Both rear wheels of an indoor robot car turn together on this shaft. From its middle, two ball bearings of 5 mm bore and 2.5 mm width are centred 40.25 mm to the right and 39.65 to the left. A gear, bored 5 mm, is locked by an M3 set screw 29.5 mm to the right. Its teeth, of 15 mm pitch diameter and 20° pressure angle, are centred 34.5 mm to the right, and the motor drives them from the front. Wheel couplings, bored 5 mm and 10 mm deep, start 41.5 mm out on each side; the shaft's ends stop on their floors, and M3 screws lock them 46 mm out. The wheels' centres are 61 mm out. One wheel may take 50 N off a step, and the motor can put in 0.38 N m. Everything has to slide on by hand; 3,000 are needed a year.

Two coupling floors 51.5 mm from the middle make the shaft 103 mm long. Its worst bending is at the outer end of the gear's flat, 32 mm to the right, when the right wheel takes its 50 N while the motor drives forward at its hardest. The wheel brings 50 N x 20.75 mm x 71.65/79.9, or 930 N mm. The teeth press down with 54 N (0.38 N m at 7.5 mm radius, over cos 20°) and add 54 N x 5.75 mm x 71.65/79.9, or 278 N mm. Together that is 1,208 N mm over the flatted section's 10.6 mm³, or 114 MPa, which stainless steel 303 carries with margin and without plating. The left bearing, with 50 N x 21.35 mm over the full section's 12.2 mm³, sees 88 MPa.

The rod is faced and chamfered on the lathe, then ground to 4.99 mm so that bearings, gear and couplings slide on. A slim chamfer, 0.8 mm long, leads them in.

Each locking screw gets its own flat, 5 mm long and 2 mm from the axis. One long flat would run under a bearing; these stop at least 2 mm short of it, so both bearings sit on full round journals. All three flats face the same way, so they are milled in one set-up, and a fitted coupling's screw shows where the gear's flat lies.

CAD program (build123d, mm):

```python
"""Rear axle. The end with two flats, which carries the gear, lies toward +z."""

from build123d import *

RIGHT, LEFT = -1, 1
SIDES = (RIGHT, LEFT)
GEAR_W = 5
GEAR_L = 10
GEAR_SCREW_Z = (GEAR_W + GEAR_L) / 2
GEAR_X = -32  # inboard face of the gear's teeth
AXLE_D, AXLE_L, AXLE_FLAT = 5, 103, 2  # the flats stand 2 from the axis
AXLE_LEAD_IN = (0.8, 0.25)  # chamfer at each end, along and across
AXLE_PLAY = 0.01  # off the diameter, so that gear, bearings and couplings slide on
FLAT_L = 5  # a short flat under each locking screw, so that both bearings sit on round journals
COUPLING_BORE_L, COUPLING_SCREW_Z = 10, 4.5  # the axle's end stops on the bore's flat floor
COUPLING_X = AXLE_L / 2 - COUPLING_BORE_L
FLATS_AT = (*[side * (COUPLING_X + COUPLING_SCREW_Z) for side in SIDES], GEAR_X - GEAR_W + GEAR_SCREW_Z)


def outline(corners):
    """A face through the corners; a third number is that corner's radius."""
    with BuildSketch() as shape:
        Polygon(*[corner[:2] for corner in corners], align=None)
        for x, y, *radius in corners:
            if radius:
                fillet(shape.vertices().sort_by_distance((x, y, 0))[0], radius[0])
    return shape.sketch


def turned(corners):
    """A half section, radius and height, ready to revolve about z."""
    return Plane.XZ * outline(corners)


r, (along, across) = (AXLE_D - AXLE_PLAY) / 2, AXLE_LEAD_IN
end = [(0, AXLE_L / 2), (r - across, AXLE_L / 2), (r, AXLE_L / 2 - along)]
with BuildPart() as axle:
    revolve(turned([*end, *[(radius, -z) for radius, z in reversed(end)]]), Axis.Z)
    with Locations(*[(AXLE_FLAT + AXLE_D / 2, 0, -x) for x in FLATS_AT]):
        Box(AXLE_D, AXLE_D, FLAT_L, mode=Mode.SUBTRACT)

result = axle.part
```
